- Closes the right-hand gear train of a filament feeder and aligns its motor with the driven shaft.
- Datum: x outward from the joint with the centre block; y downstream, z toward the carriage, from the motor's axis.
- Motor: face at x 16.5, pilot 22 x 2 mm. A 3 mm bracket leg with a 26 mm bore lies against the face.
- Pinion 9.5 mm, x 5 to 14. Gear 26 mm, x 6 to 10 (within 16.5 mm across, only to x 9.5), at y −16.85, z 0; a thumb must reach it from the inlet side.
- Gear shaft's bearing: 8 x 2.5 mm, x 10 to 12.5, up to 65 N.
- 3 mm pins: y 2, z −12, ending at x 9.5; y 0, z 16, ending at x 5.
- A lever swings 75° on the first pin and reaches x 4.8.
- Block's lug: to x 3.5, y 13 to 21, z −8.55 to −0.55.
- M3 screws at (y, z) = (−15.5, 15.5), (15.5, ±15.5).
- 45 °C; 1,000 a year, no mould budget.

Gear centres depend on how well the motor and the bearing line up, so both sit in this one piece. A ring 25.6 mm across and 2.7 mm long passes through the bracket's bore with 0.2 mm to spare all round. It is reamed to 22.03 mm for the motor's pilot. The bearing seat is reamed to 7.92 mm, 0.08 mm tight, and opens toward the gear so that the bearing is pressed in from there.

Sintered PA12 suits the volume without a mould and allows the pockets and the broken-out window. The gear room has a 15 mm radius, 2 mm more than the gear, and cuts through the front edge so that the gear stands 4.8 mm proud for the thumb.

The wall behind the gear is 3 mm. The lever's room ends 0.3 mm beyond its cheek, and a 9 mm notch clears the block's lug. Two pockets take out mass.

CAD program (CadQuery, mm):

```python
"""Right shell. Here x runs from the middle of the centre block, so the joint face, the brief's x 0, is at x 19.5; y and z are the brief's."""

import math

import cadquery as cq

BOLT_SQUARE = 31
PILOT_D = 22
BLOCK_X = 19.5
SHELL_X = 33
WALL = 3
HALF, CORNER, FRONT = 21, 3.5, -33
M3_CLEAR = 3.4
BOLT = BOLT_SQUARE / 2
BOLTS = [(-BOLT, BOLT), (BOLT, BOLT), (BOLT, -BOLT)]
DOWEL, DOWEL_L, PINION_ROOM = (0, 16), 10, 11.4  # with the pivot pin, this dowel locates the shell
PILOT_BORE = PILOT_D + 0.03
SPIGOT_D = 25.6
SPIGOT_L = 2.7
MODULE, PINION_TEETH, GEAR_TEETH = 0.5, 17, 50
CENTRE_PLAY = 0.1
DRIVE_Y = -MODULE * (PINION_TEETH + GEAR_TEETH) / 2 - CENTRE_PLAY
FILAMENT_D = 1.75
BITE = 0.125
GRIP_MODULE = 0.3
GRIP_TEETH = 24
GROOVE_D = 7.6
GRIP_D = GRIP_MODULE * (GRIP_TEETH + 2)
CENTRES = GROOVE_D + FILAMENT_D - 2 * BITE  # the idler rides on the filament
IDLER, PATH_Z = (DRIVE_Y, -CENTRES), -CENTRES / 2
BEARING_D, BEARING_W, BEARING_X = 8, 2.5, (1.5, 29.5)  # MR85ZZ ball bearings
LEAD = 0.3
PIN_D = 3
PIVOT_L = 28
PIVOT_X = 1
PLAY = 0.3
LEVER_X, LEVER_W, CHEEK_X = 4.3, 18, 24.3
LEVER_BOTTOM = -22.6
ROOF = -16.8
PIVOT, BOSS_R, ROOF_Y = (2, -12), 3.4, -23
BACK = [(PIVOT[0] + 2, PIVOT[1] - 2.7), (-8, LEVER_BOTTOM)]  # the lever's sloping back
SWUNG = 75
CHIN_Y, CHIN_Z = -30, CORNER - HALF
CASE = [(FRONT, CHIN_Z), (CHIN_Y, -HALF), (HALF - CORNER, -HALF), (HALF, CORNER - HALF), (HALF, HALF - CORNER), (HALF - CORNER, HALF), (-HALF, HALF)]
NOSE = [(-HALF, 7), (-25, 2.5), (-25, -5), (FRONT, -13.3)]  # the front of the outline, round the bearing to the nose
WINDOW_R = 15
BEARING_SEAT = 7.92
SHELL_PINS = [(PIVOT, PIVOT_X + PIVOT_L + PLAY - BLOCK_X), (DOWEL, DOWEL_L / 2 + 1)]  # places and depths
MOUNT_X = 19
LUG = 8


def across(x):
    """The plane square to the motors' axis: sketches on it are in (y, z)."""
    return cq.Workplane("YZ", origin=(x, 0, 0))


def swung(point, angle):
    """Where a point of the lever lies when this is opened by an angle."""
    y, z = point[0] - PIVOT[0], point[1] - PIVOT[1]
    c, s = math.cos(math.radians(angle)), math.sin(math.radians(angle))
    return PIVOT[0] + y * c - z * s, PIVOT[1] + y * s + z * c


def lever_room(depth):
    """The room in which a lever swings, open below; its rear wall is the back of the lever when swung clear."""
    near, far = [swung(point, SWUNG) for point in BACK]
    top = PIVOT[1] + BOSS_R + 0.4
    return (
        across(BLOCK_X)
        .polyline([(FRONT - 1, ROOF), (FRONT - 1, far[1]), far, near, (near[0], top), (ROOF_Y, top), (ROOF_Y, ROOF)])
        .close()
        .extrude(depth)
        .union(across(BLOCK_X).pushPoints([IDLER]).circle(GRIP_D / 2 + 0.4).extrude(depth))
        .union(across(BLOCK_X).pushPoints([PIVOT]).circle(BOSS_R + PLAY).extrude(depth))
    )


shell = (
    across(BLOCK_X)
    .polyline(CASE + NOSE)
    .close()
    .extrude(SHELL_X - BLOCK_X)
    .edges("|X")
    .edges(cq.selectors.BoxSelector((BLOCK_X, -26, -6), (SHELL_X, -20, 8)))
    .fillet(6)
)

# the nose is bevelled on both sides
shell = shell.cut(
    cq.Workplane("XY").polyline([(27.5, FRONT), (SHELL_X, FRONT), (SHELL_X, CHIN_Y)]).close().extrude(HALF, both=True)
)
shell = shell.cut(
    cq.Workplane("XY")
    .polyline([(BLOCK_X, FRONT), (BLOCK_X + 1, FRONT), (BLOCK_X, FRONT + 1)])
    .close()
    .extrude(HALF, both=True)
)

# gear room, which breaks out as the window
shell = shell.cut(
    across(BLOCK_X).pushPoints([(DRIVE_Y, 0)]).circle(WINDOW_R).extrude(SHELL_X - WALL - BLOCK_X)
)
shell = shell.cut(lever_room(LEVER_X + LEVER_W + PLAY - BLOCK_X))

# deeper for the lever's outer cheek
cheek_depth = CHEEK_X + PLAY - BLOCK_X
shell = shell.cut(
    lever_room(cheek_depth).cut(
        across(BLOCK_X).pushPoints([(ROOF_Y - HALF / 2, 0)]).rect(HALF, 3 * HALF).extrude(cheek_depth)
    )
)

# lightening pocket in the nose
shell = shell.cut(
    across(SHELL_X)
    .polyline([(-28.8, -18.5), (-19, -18.5), (-19, -16), (-28.8, -13.2)])
    .close()
    .extrude(CHEEK_X + 1.8 - SHELL_X)
    .edges("|X")
    .fillet(1.2)
)

# lightening pocket behind the pinion
shell = shell.cut(
    across(BLOCK_X)
    .polyline([(8.5, -10.5), (18.5, -10.5), (18.5, 10.5), (10.5, 10.5), (10.5, 18.5), (4, 18.5), (4, 8.5), (8.5, 8.5)])
    .close()
    .extrude(SHELL_X - WALL - BLOCK_X)
    .edges("|X")
    .fillet(1.5)
)

# notch for the block's lug
shell = shell.cut(
    cq.Workplane("XY").box(LUG + 1, LUG + 1, LUG + 1).translate((MOUNT_X, HALF - LUG / 2, PATH_Z))
)

# seat for the motor's pilot, reamed in the same jig as the bearing's
shell = shell.union(across(SHELL_X).circle(SPIGOT_D / 2).circle(PILOT_BORE / 2).extrude(SPIGOT_L))
shell = (
    shell.copyWorkplane(across(SHELL_X))
    .pushPoints([(0, 0)])
    .cskHole(PINION_ROOM + 4, PILOT_BORE, 118, depth=WALL)  # room for the drill's point
    .pushPoints([(0, 0)])
    .hole(PINION_ROOM)
)
shell = shell.faces(">X").edges().chamfer(LEAD)

# bearing seat
shell = shell.union(
    across(BEARING_X[1]).pushPoints([(DRIVE_Y, 0)]).circle(BEARING_D / 2 + 2).extrude(WALL)
)
inside = cq.Workplane(cq.Plane(origin=(BEARING_X[1], DRIVE_Y, 0), xDir=(0, 1, 0), normal=(-1, 0, 0)))
shell = (
    shell.copyWorkplane(inside)
    .pushPoints([(0, 0)])
    .cskHole(BEARING_SEAT, BEARING_SEAT + 2 * LEAD, 90, depth=BEARING_W)
    .pushPoints([(0, 0)])
    .hole(BEARING_D - 1.4)
)

shell = shell.copyWorkplane(across(SHELL_X)).pushPoints(BOLTS).hole(M3_CLEAR)
for spot, depth in SHELL_PINS:
    shell = shell.cut(across(BLOCK_X).pushPoints([spot]).circle(PIN_D / 2).extrude(depth))

result = shell
```
